This is the chest of a waiter-shaped serving robot: a smooth cover in the body's colour, over a steel frame that carries all loads.

Datum: the neck's axis and the floor.
- It rests on a 76 mm flange, top at 1,021.5 mm, with four M4 threads on a 62 mm circle round a 40 mm tube.
- Arm flanges, 70 mm across, pass through the sides at 906 mm height, 5 mm behind the axis. The arms' inner faces stand 185 mm out. Cover and arms must not load each other.
- Its lower edge hides the top of the skirt: 818 mm high, about 260 x 218 mm.
- A touch panel at the back, centred at 908 mm: body 126 x 76 mm, M3 screws at ±71 and ±30 mm, flat seat 120 mm behind the axis.
- A tray's edge stands 145 mm ahead.
- Wiped daily. 60 a year.

A seamless double-curved shell at 60 a year suits rotational moulding: the tool is simple and no joint line needs filling. I use polycarbonate, 3.5 mm thick: it is stiff and takes paint, while rigid PVC would break down in the long heat of the oven. The shell is moulded from dried powder as a closed body, then trimmed and opened on a router, drilled and painted.

It runs from 798 to 1,025 mm, so it laps the skirt by 20 mm. The chest reaches 128 mm forward, 17 mm short of the tray, and has a dished neckline. Round pads, 104 mm across, stand at the shoulders. They end 183 mm out, which leaves 2 mm to the arms, and their 73 mm holes clear the arm flanges by 1.5 mm all round.

Moulded shells vary, so the neck hole is 42 mm and the M4 holes are 5 mm: the torso is centred on the shoulders before it is screwed down. The back is flat, with a 130 x 80 mm opening for the panel and holes for threaded inserts, because plastic threads would wear.

The model, in CadQuery:

```python
"""Torso."""

import math
import cadquery as cq

SIDES = (1, -1)  # the robot's left (+x) and right


def sin(degrees):
    return math.sin(math.radians(degrees))


def cos(degrees):
    return math.cos(math.radians(degrees))


INSERT_HOLE = {3: 4, 4: 5}

WALL = 3.5  # body shells
WAIST_Z = 798
NECK_Z = 1025
TRIM = 14  # each shell is moulded shut this far past its open end
TORSO_ROWS = [
    (WAIST_Z - TRIM, 138, 117, 117, 2.8, 2.4),
    (802, 138, 117, 117, 2.8, 2.4),
    (822, 142, 118, 119, 2.8, 2.4),
    (845, 163, 122, 126, 2.9, 2.6),
    (870, 176, 128, 132, 3, 2.7),
    (900, 178, 127, 136, 3.2, 2.7),
    (930, 178, 116, 135, 3.2, 2.6),
    (970, 167, 96, 121, 3.1, 2.4),
    (1000, 133, 74, 92, 2.7, 2.2),
    (1018, 84, 57, 64, 2.2, 2.1),
    (NECK_Z, 50, 49, 50, 2, 2),
]
SHOULDER_Y, SHOULDER_Z = 5, 906
PAD_R, PAD_X, PAD_EDGE = 52, 183, 6  # round pad under each arm
DISH_R, DISH_AT = 260, (0, -283, 1131)  # the dished neckline
BACK_Y = 120  # flat for the touch panel


def spread(rows, count):
    """Rows at even steps, on curves that pass through the given ones and never overshoot them."""
    steps = [math.hypot(b[0] - a[0], max(abs(v - u) for u, v in zip(a[1:4], b[1:4]))) for a, b in zip(rows, rows[1:])]
    rates = [[(v - u) / h for u, v in zip(a, b)] for a, b, h in zip(rows, rows[1:], steps)]
    slopes = [rates[0], *([2 * p * q / (p + q) if p * q > 0 else 0 for p, q in zip(a, b)] for a, b in zip(rates, rates[1:])), rates[-1]]
    out = []
    for i in range(count):
        s, k = i * sum(steps) / (count - 1), 0
        while k < len(steps) - 1 and s > steps[k]:
            s, k = s - steps[k], k + 1
        t, h = s / steps[k], steps[k]
        out.append([(1 + 2 * t) * (1 - t) ** 2 * a + t * (1 - t) ** 2 * h * p + t * t * (3 - 2 * t) * b + t * t * (t - 1) * h * q
                    for a, b, p, q in zip(rows[k], rows[k + 1], slopes[k], slopes[k + 1])])
    return out


def ring(z, half, front, back, n_front, n_back, count=32):
    """Points round one row, from the middle of the back."""
    points = []
    for k in range(count):
        u, v = -sin(360 * k / count), cos(360 * k / count)
        deep, n = (back, n_back) if v > 0 else (front, n_front)
        r = (abs(u) ** n + abs(v) ** n) ** (-1 / n)
        points.append(cq.Vector(half * u * r, deep * v * r, z))
    return points


def lofted(rows, count, inset):
    """A smooth upright body through rows, its whole surface moved in by inset."""
    ends = {0: rows[0][0] + inset, count - 1: rows[-1][0] - inset}
    grid, wires = [ring(*row) for row in spread(rows, count)], []
    for i, points in enumerate(grid):
        below, above, moved = grid[max(i - 1, 0)], grid[min(i + 1, count - 1)], []
        for k, point in enumerate(points):
            normal = (points[(k + 1) % len(points)] - points[k - 1]).cross(above[k] - below[k]).normalized()
            p = point - normal * inset
            moved.append(cq.Vector(p.x, p.y, ends.get(i, p.z)))
        edge = cq.Edge.makeSpline(moved, periodic=True, parameters=list(range(len(moved) + 1)))
        wires.append(cq.Wire.assembleEdges([edge]))
    return cq.Solid.makeLoft(wires)


def torso_body(inset=0.0):
    """The chest as one solid, with its shoulder pads, its dished neckline and its flat back."""
    pads = (
        cq.Workplane()
        .cylinder(2 * (PAD_X - inset), PAD_R - inset)
        .rotate((0, 0, 0), (0, 1, 0), 90)
        .translate((0, 0, SHOULDER_Z))
        .edges("%CIRCLE")
        .fillet(PAD_EDGE - inset)
    )
    dish = cq.Workplane().sphere(DISH_R + inset).translate(DISH_AT)
    behind = (
        cq.Workplane()
        .box(2 * PAD_X, 50, 2 * PAD_X, centered=(True, False, True))
        .translate((0, BACK_Y - inset, SHOULDER_Z))
    )
    return cq.Workplane(obj=lofted(TORSO_ROWS, 40, inset)).cut(dish).cut(behind).union(pads)


WIDE_HOLE = 5  # for M4, with play for the scatter of moulding
NECK_HOLE = 42  # with play, so that the torso is centred on the shoulders before it is screwed down
NECK_SCREWS = (31, 4)  # radius and count
SHOULDER_HOLE = 73
SCREEN_Z, SCREEN_OPENING = 908, (130, 80, 6)
SCREEN_SCREWS = (71, 30)  # x and z from the middle of the screen

torso = torso_body().cut(torso_body(WALL))

# open waist
torso = torso.cut(
    cq.Workplane().box(2 * PAD_X, 2 * PAD_X, 2 * TRIM).translate((0, 0, WAIST_Z - TRIM))
)

# neck and shoulder openings
torso = torso.cut(
    cq.Workplane(origin=(0, 0, NECK_Z)).circle(NECK_HOLE / 2).extrude(2 * WALL, both=True)
)
for side in SIDES:
    torso = torso.cut(
        cq.Workplane("YZ", origin=(side * PAD_X, SHOULDER_Y, SHOULDER_Z))
        .circle(SHOULDER_HOLE / 2)
        .extrude(2 * WALL, both=True)
    )

# screen opening
width, height, corner = SCREEN_OPENING
torso = torso.cut(
    cq.Workplane()
    .box(width, 2 * (WALL + 1), height)
    .edges("|Y")
    .fillet(corner)
    .translate((0, BACK_Y, SCREEN_Z))
)

# screw holes, each begun 1 mm outside the shell
neck_radius, neck_count = NECK_SCREWS
torso = torso.cut(
    cq.Workplane(origin=(0, 0, NECK_Z + 1))
    .polarArray(neck_radius, 0, 360, neck_count)
    .circle(WIDE_HOLE / 2)
    .extrude(-(WALL + 2))
)
screw_x, screw_z = SCREEN_SCREWS
torso = torso.cut(
    cq.Workplane("XZ", origin=(0, BACK_Y + 1, SCREEN_Z))
    .rarray(2 * screw_x, 2 * screw_z, 2, 2)
    .circle(INSERT_HOLE[3] / 2)
    .extrude(WALL + 2)
)

result = torso
```
